- Closes the right end of a vacuum tank, airtight, and holds up a pipe below it.
- Tank: square tube 70 x 70 x 4 mm with 8 mm outer corners. Its axis is the datum.
- Pipe: 17.2 mm outside, parallel to the tank, 215 mm straight below the axis. It is fixed at its other end and must be free to slide lengthwise here.
- Water gathers on the tank's floor and must be drained through this part, by a G1/4 plug.
- Loads: one bar from outside; 50 N from pipe, valve and hose, always across the pipe.
- Wet stone shop.
- 60 pieces a year.

One flat plate can be both lid and bracket, because the pipe's weight always acts in its plane. It is laser-cut from 6 mm S355.

The top follows the tank's outline, 70 mm wide with 8 mm corners, for a weld all round. Below the tank it tapers to an eye of 17 mm radius. The 18 mm hole gives the pipe 0.4 mm a side, so it is carried but can slide.

The drain is centred 24 mm below the tank's axis. Its thread then reaches to within half a millimetre of the inner floor, and only about 1 mm of water stays behind. The 6 mm thickness gives that thread about four and a half turns; against the vacuum alone, less would do. The drain is tapped before the plate is welded on, so that no chips fall into a closed tank. The plate is zinc-plated with the frame.

The part in CadQuery (millimetres):

```python
"""Right end plate. y points up, and y = 0 lies 70 mm above the tank's axis; the face at z = 0 lies against the tank."""

import math

import cadquery as cq

G14 = 13.16
TANK = (70, 4, 8)
TANK_Z = -70
TANK_TOP, TANK_BOTTOM = TANK_Z + TANK[0] / 2, TANK_Z - TANK[0] / 2
END_T, END_R, DRAIN_Z = 6, 17, -94
PIPE_Z = -285
PIPE_HOLE = 18

half = TANK[0] / 2
top = TANK_TOP
eye_x = END_R * math.cos(math.radians(5))
eye_y = PIPE_Z - END_R * math.sin(math.radians(5))

result = (
    cq.Workplane("XY")
    .moveTo(-eye_x, eye_y)
    .threePointArc((0, PIPE_Z - END_R), (eye_x, eye_y))
    .lineTo(half, TANK_BOTTOM - 8)
    .lineTo(half, top)
    .lineTo(-half, top)
    .lineTo(-half, TANK_BOTTOM - 8)
    .close()
    .moveTo(0, PIPE_Z)
    .circle(PIPE_HOLE / 2)
    .moveTo(0, DRAIN_Z)
    .circle(G14 / 2)
    .extrude(END_T)
    .edges("|Z and >Y")
    .fillet(TANK[2])
)
```
